- Stiffens an air pipe that stands on a bolted foot inside a compressor's oil tank. One sits on each side of the pipe, so 6,000 are needed a year.
- Datum: the pipe's axis at the foot's gasket face, x outward, z up. The foot is stainless, 8 mm thick. At 26 mm to either side of the axis it reaches from z = -62 to z = 22.4.
- The stainless pipe is 42 mm across. It leaves along x, turns up at a 50 mm radius, and is straight from z = 50 at x = 75. From z = 186 it turns again at the same radius into a level spout, whose axis is at z = 236 and whose mouth is 69 mm from the upright's axis.
- A weld runs round the pipe where it meets the foot.
- Screw heads of 16 mm stand on the foot 38 mm to each side, at z = -10, and a third 48 mm to one side, at z = -50.
- The air pulses at 187 to 260 Hz. The pipe's first natural frequency should be 350 Hz or more.

Without support the pipe would sway on its foot and bend at the elbow. A flat plate along each side ties the foot directly to the upright. I laser cut it from 5 mm stainless sheet, which welds to foot and pipe without a change of material. Being flat, the same piece fits both sides.

Its outer edge at x = 75 lies along the middle of the pipe's side up to z = 100. It therefore holds 50 mm of straight tube above the elbow, and the free upright, measured to the spout's axis, shrinks from 236 to 136 mm. Whether that gives 350 Hz with the spout's overhang is still to be tested.

On the foot it stands from z = -57 to 22, just inside the foot's upper edge. A notch 26 mm long and 5 mm deep clears the weld round the pipe. With 5 mm of thickness the outer face is 26 mm from the axis, which leaves 4 mm to the screw heads.

The model, in CadQuery:

```python
"""Gusset. Stands on the take-off pipe's foot, and is welded along the side of the pipe's upright.
Drawn lying flat: x is the brief's x, y is the brief's z, and the thickness runs along z from one face."""

import cadquery as cq

TAKE_OFF = (75, 236, 69, -77)
TAKE_OFF_FOOT_T = 8
GUSSET, GUSSET_T = [(TAKE_OFF_FOOT_T, -57), (26, -57), (TAKE_OFF[0], 20), (TAKE_OFF[0], 100), (58, 100), (32, 22), (TAKE_OFF_FOOT_T, 22)], 5
GUSSET_NOTCH = (26, 10)  # a slot about its edge clears the weld round the pipe

gusset = (
    cq.Workplane("XY")
    .polyline(GUSSET)
    .close()
    .extrude(GUSSET_T)
)
notch = (
    cq.Workplane("XY")
    .center(TAKE_OFF_FOOT_T, 0)
    .slot2D(*GUSSET_NOTCH, angle=90)
    .extrude(GUSSET_T)
)

result = gusset.cut(notch)
```
